Design the pinion that drives a servo's output gear. It turns together with a wheel above it, free on a fixed axle. Origin: top of the gear beneath it on the same axle, z up, mm.

- Axle: hardened pin, 3 mm m6.
- Output gear: 42 teeth, module 0.6, 20°, profile shift −0.3, axis 17.12 away, teeth from z 0.15 to 5.65. Reduction 2.8.
- Wheel: 3 thick, bore 7.5, fixed to the pinion for good. It passes over the output gear and must clear it by 0.4 at either end of the float: the output gear can rise by 0.2, and the gear beneath can sink by 0.05.
- A bush flange limits both at z 9.5.
- Torque 2.2 N m at stall; 233 rpm at full speed.
- Greased, closed gear room.
- 10,000 a year.

A reduction of 2.8 from 42 teeth makes 15. A shift of +0.3 answers the mate's −0.3, keeps the centres standard and avoids undercut. At stall the teeth carry 2.2 / 0.0045 = about 490 N, friction included, so the pinion is 16MnCr5: turned, hobbed, case-hardened and ground in the bore.

The teeth are 6.3 mm long. They cover the mate's 5.5 mm and hold the wheel 0.65 mm above it, which leaves 0.4 mm after float. Above them a knurled collar, 7.52 mm across and 3 mm long, presses into the wheel, and the tooth ends stop the wheel square. The collar is smaller than the 7.86 mm tooth root, so the hob runs out over it without touching.

The bore is 3.03 mm to run on the axle. Pressing squeezes it under the collar, so there, and 0.5 mm beyond, it is ground to 3.07 mm.

CAD program (OpenSCAD, mm):

```openscad
/* Third pinion, drawn upside down: z = 0 is the end of its collar, which in place is the top and lies 9.3 above the brief's origin. */

$fn = 96;
eps = 0.01;

// Teeth
PRESSURE_ANGLE = 20;
MODULE = 0.6;
COUNT = 15;
SHIFT = 0.3;
BACKLASH = 0.015;

tip_d = MODULE * (COUNT + 2 + 2 * SHIFT);
root_d = MODULE * (COUNT - 2.5 + 2 * SHIFT);
pitch_r = MODULE * COUNT / 2;
base_r = pitch_r * cos(PRESSURE_ANGLE);
thickness = MODULE * (PI / 2 + 2 * SHIFT * tan(PRESSURE_ANGLE)) - BACKLASH;

// Blank
AXLE_D = 3;
RUN = 0.03;
bore = AXLE_D + RUN;
collar_d = 7.5;
collar_l = 3;
face = 6.3;
KNURL_BITE = 0.02;
EDGE = 0.2;
// pressing closes a bore by 0.013 to 0.025 under the collar, so it is ground wider there and a little beyond
BORE_EASE = 0.04;
EASE_PAST = 0.5;

top = collar_l + face;
collar = collar_d + KNURL_BITE;
eased = collar_l + EASE_PAST;

function polar(radius, degrees) = radius * [cos(degrees), sin(degrees)];

// The arc from a through b to c as n points, without c itself.
function arc(a, b, c, n) =
    let (
        u = b - a,
        v = c - b,
        turn = atan2(u.x * v.y - u.y * v.x, u * v),
        chord = c - a,
        centre = (a + c) / 2 + [-chord.y, chord.x] / (2 * tan(turn)),
        s = a - centre
    )
    [for (i = [0 : n - 1])
        let (w = 2 * turn * i / n)
        centre + [s.x * cos(w) - s.y * sin(w), s.x * sin(w) + s.y * cos(w)]];

// Half the angle that a tooth spans at radius r.
function half(r) =
    let (roll = acos(min(base_r / r, 1)))
    (thickness / 2 / pitch_r + tan(PRESSURE_ANGLE) - tan(roll)) * 180 / PI - PRESSURE_ANGLE + roll;

// The solid of revolution about z of a half section given as [diameter, z].
module turned(points) {
    rotate_extrude()
        polygon([for (p = points) [p[0] / 2, p[1]]]);
}

// The outline of involute teeth with round roots, one of them centred on +x; beyond runs the flanks on past the tip.
module toothed(beyond = 0) {
    root_r = root_d / 2;
    tip_r = tip_d / 2 + beyond;
    start = max(base_r, root_r + 0.4 * MODULE);
    mid = (start + tip_r) / 2;
    step = 360 / COUNT;

    polygon([
        for (k = [0 : COUNT - 1])
            let (middle = k * step)
            each concat(
                arc(polar(start, middle - half(start)), polar(mid, middle - half(mid)), polar(tip_r, middle - half(tip_r)), 8),
                arc(polar(tip_r, middle - half(tip_r)), polar(tip_r, middle), polar(tip_r, middle + half(tip_r)), 4),
                arc(polar(tip_r, middle + half(tip_r)), polar(mid, middle + half(mid)), polar(start, middle + half(start)), 8),
                arc(polar(start, middle + half(start)), polar(root_r, middle + step / 2), polar(start, middle + step - half(start)), 16)
            )
    ]);
}

// What the hob takes from a blank between z0 and z1.
module tooth_gaps(z0, z1) {
    translate([0, 0, z0])
        linear_extrude(height = z1 - z0)
            difference() {
                circle(d = tip_d + 2);
                toothed(0.03);
            }
}

difference() {
    turned([
        [bore + BORE_EASE, 0],
        [collar - 2 * EDGE, 0],
        [collar, EDGE],
        [collar, collar_l],
        [tip_d, collar_l],
        [tip_d, top - EDGE],
        [tip_d - 2 * EDGE, top],
        [bore, top],
        [bore, eased],
        [bore + BORE_EASE, eased]
    ]);
    tooth_gaps(collar_l - eps, top + eps);
}
```
